Two pairs of ball bearings, 10 × 22 × 6 each, share a 22 H7 bore. Your part keeps their outer rings apart. The inner rings are kept apart by a shaft collar 12 across and 17 long, which turns at 5,820 rpm inside your part.

A cap presses the whole outer stack together with roughly 1,100 N. Once it is tight, the shaft should have 0.01 to 0.02 mm of end play. Bearing play differs from set to set and is measured before assembly, so the length has to be settled for each unit. It must slide in by hand. We need 1,200 a year.

End play depends on this part's length compared with the 17 mm collar, so the length is the only critical size. I make it 17 nominal and grind both end faces, parallel, to the collar's length less the measured bearing play, plus the 0.01 to 0.02 that must remain as end play. Without that addition the shaft would have none.

The outside is 21.9, to slide into the 22 bore. The inside is 19.5, so it bears on the outer rings alone and stays 3.75 clear of the turning collar. The wall is then 1.2 and the end area 78 mm², so 1,100 N gives 14 MPa, which is light for C45. It is turned from tube, which saves boring out a solid bar.

The part in FreeCAD (millimetres):

```python
"""Bearing spacer. Ground to the shaft's collar less the bearings' measured play plus 0.01 to 0.02, which remains as end play under the tight cap."""

import FreeCAD as App
import Part
from FreeCAD import Vector

HEIGHT = 51
AXIS_Z = 16
IN_OD = 22
IN_W = 6
MOUNT = 21
CAP_Z = 20
CAP_H = 11
CAP_TOP = 4
LIP_D = 19.5
APEX = AXIS_Z - HEIGHT
LOWER, UPPER = APEX + MOUNT, CAP_Z + CAP_H - CAP_TOP - 2 * IN_W  # undersides of the bearing pairs
COLLAR = LOWER + 2 * IN_W  # the shaft's collar and the spacer reach from here to the upper pair
SPACER_OD, SPACER_L = IN_OD - 0.1, UPPER - COLLAR
bore = LIP_D
outside = SPACER_OD
width = SPACER_L

ring = Part.makeCylinder(outside / 2, width)
ring = ring.cut(Part.makeCylinder(bore / 2, width + 2, Vector(0, 0, -1)))

result = ring
Part.show(result)
```
